A rover's plastic wheels are each driven by a gearmotor's keyed shaft. The hub between them must let a team change a wheel on the field.

Datum: the wheel's middle plane, on the axis; z inboard.
- Wheel: from z -14 to 14, bore 28.3 mm, six holes on a 47.6 mm circle. M5 x 30 screws enter from inboard, with heads seated at z 8.5.
- Shaft: 12 mm, comes from inboard and ends at z -52. Its 4 mm key lies from z -33 to -1 and stands 1.5 mm proud.
- A spacer on the shaft ends at z 4 and takes thrust.
- Torque: 6 N·m rated, 15 peak. Wheel load up to 124 N; a kerb hits with 500 N.
- Wet grass and soil.
- Six wheels a rover, twelve hubs a year.

Nylon cannot hold a key, so the torque goes into metal first and spreads over six screws. The hub is turned from 6061-T6 and reamed, tapped in a jig and then broached for the key.

A 60 mm flange, 8 mm thick, lies on the wheel's outer face. The M5 screws reach z -21.5, which gives 7.5 mm of thread. A 28 mm pilot enters the wheel for 18 mm and stops against the spacer at z 4, so thrust goes from the wheel into the shaft's bearings.

A 26 mm boss runs out to z -34, which covers the whole key. At 15 N·m the key presses with 2.5 kN on 32 x 1.5 mm, or 52 MPa.

An M4 set screw through the boss bears on the key at z -28. It is reached from outside, so wheel and hub come off with one hexagon key and the six screws stay in.

CAD program (build123d, mm):

```python
"""Wheel hub."""

import math
from build123d import *

X, Y, Z = Vector(1, 0, 0), Vector(0, 1, 0), Vector(0, 0, 1)
LEAD_IN = 0.5


def circle_points(diameter, count, first=0.0):
    turns = [math.radians(first + 360 * k / count) for k in range(count)]
    return [(diameter / 2 * math.cos(a), diameter / 2 * math.sin(a)) for a in turns]


def both(value):
    return (-value, value)


WHEEL_HALF_T = 14
HUB_SCREWS = circle_points(47.6, 6, 30)  # 1.875 inch hub pattern
HUB_D, HUB_FLANGE_T, HUB_BOSS_D, HUB_END, HUB_PILOT_D, HUB_PILOT_END = 60, 8, 26, -34, 28, 4
KEYS = {8: (2, 1.2, 1), 12: (4, 2.5, 1.8), 15: (5, 3, 2.3)}  # DIN 6885 by shaft: width, depth in the shaft and in the hub
AXLE_D = 12
HUB_SET_Z = -28
KEY_W, KEY_DEPTH, KEY_RISE = KEYS[AXLE_D]
CUT = Mode.SUBTRACT


def at(origin, z=Z, x=None):
    """The place whose z axis points along z."""
    return Plane(origin, x_dir=x or (X if abs(Vector(z).X) < 0.9 else Y), z_dir=z).location


def on(points, z):
    return [(x, y, z) for x, y in points]


def block(xs, ys, zs, mode=Mode.ADD):
    with Locations((sum(xs) / 2, sum(ys) / 2, sum(zs) / 2)):
        Box(abs(xs[1] - xs[0]), abs(ys[1] - ys[0]), abs(zs[1] - zs[0]), mode=mode)


def pegs(d, points, along, length, mode=Mode.ADD):
    with Locations(*[at(p, along) for p in points]):
        Cylinder(d / 2, length, align=(Align.CENTER, Align.CENTER, Align.MIN), mode=mode)


def holes(d, points, along, depth):
    pegs(d, points, along, depth, CUT)


def outline(*corners):
    """A polygon; a third number rounds that corner."""
    with BuildSketch() as sketch:
        Polygon(*[c[:2] for c in corners], align=None)
        for x, y, radius in (c for c in corners if len(c) > 2 and c[2]):
            fillet(sketch.vertices().sort_by_distance((x, y, 0))[0], radius)
    return sketch.sketch


def section(*corners):
    """Half section of a round piece as (radius, z); a third number chamfers that corner."""
    points = []
    for before, corner, after in zip(corners[-1:] + corners[:-1], corners, corners[1:] + corners[:1]):
        here = Vector(corner[:2])
        cut = [here + (Vector(other[:2]) - here).normalized() * corner[2] for other in (before, after)] if len(corner) > 2 else [here]
        points += [(round(p.X, 3), round(p.Y, 3)) for p in cut]
    return points


def turned(points, mode=Mode.ADD):
    revolve(Plane.XZ * outline(*points), Axis.Z, mode=mode)


HUB_FACE = -WHEEL_HALF_T - HUB_FLANGE_T
WHEEL_HUB = section((AXLE_D / 2, HUB_END, LEAD_IN), (HUB_BOSS_D / 2, HUB_END, 1), (HUB_BOSS_D / 2, HUB_FACE), (HUB_D / 2, HUB_FACE, LEAD_IN), (HUB_D / 2, -WHEEL_HALF_T, LEAD_IN),
                    (HUB_PILOT_D / 2, -WHEEL_HALF_T), (HUB_PILOT_D / 2, HUB_PILOT_END, 1), (AXLE_D / 2, HUB_PILOT_END, LEAD_IN))
KEYWAY_TOP = AXLE_D / 2 + KEY_RISE

with BuildPart() as hub:
    turned(WHEEL_HUB)
    holes(5, on(HUB_SCREWS, -WHEEL_HALF_T), -Z, HUB_FLANGE_T)
    block((0, KEYWAY_TOP), both(KEY_W / 2), (HUB_END, HUB_PILOT_END), CUT)
    holes(4, [(0, 0, HUB_SET_Z)], X, HUB_BOSS_D)

result = hub.part
```
